A vehicle lift's swing arm turns on a vertical pin, and this piece is the pin's bearing in the carriage.
- Pin: 39.6 mm diameter.
- It sits in a steel box section whose top and bottom faces are 120 mm apart, 100 mm wide outside and 76 mm inside. The holes for it in both faces are 63.3 mm, bevelled 5 mm on the outside for the welds.
- The arm's fork closes over it: the upper plate's underside is 1.5 mm above the box, the lower plate's top 2 mm below it. The upper plate must rest on this piece, not on the box.
- Load: 16.6 kN down, with a tipping moment of 25.9 kN·m on the pin.
- Slow swinging by hand, greased; none under load.
- Quantity: 1,600 a year.

A plain length of thick tube does the job: S355, 63 mm outside and 40 mm inside, sawn to 122 mm and welded into the box at both faces. The welds lie in the holes' bevels and are dressed flush with the box, as a raised bead would foul the arm's plates. S355 welds readily to the box.

Length matters most, because the pin tips in the bore. The peak pressure at the ends is about 6M/(dL²) = 6 × 25.9 kN·m / (39.6 × 122²) = 264 MPa, below the steel's 355 MPa. A 100 mm bush would see 392 MPa. So it fills the fork: 1.5 mm proud of the box on top, where the arm's plate rests, and 0.5 mm proud below, which leaves 1.5 mm to the lower plate.

The 11.5 mm wall gives the plate a ring of 1,861 mm² to turn on, about 9 MPa under the straight load. At 63 mm outside, the bush still clears the box's inner sides by 6.5 mm. The pin has only 0.4 mm of play, which the tube's tolerance and the welds' shrinkage can use up, so the bore is reamed to 40 mm after welding. The bore stays unpainted for grease.

The part in FreeCAD (millimetres):

```python
"""Pin bush."""

import FreeCAD as App
import Part
from FreeCAD import Vector

BUSH_D = 63
BUSH_L = 122
PIN_D = 40

bush = Part.makeCylinder(BUSH_D / 2, BUSH_L)
pin_hole = Part.makeCylinder(PIN_D / 2, BUSH_L)

result = bush.cut(pin_hole)
Part.show(result)
```
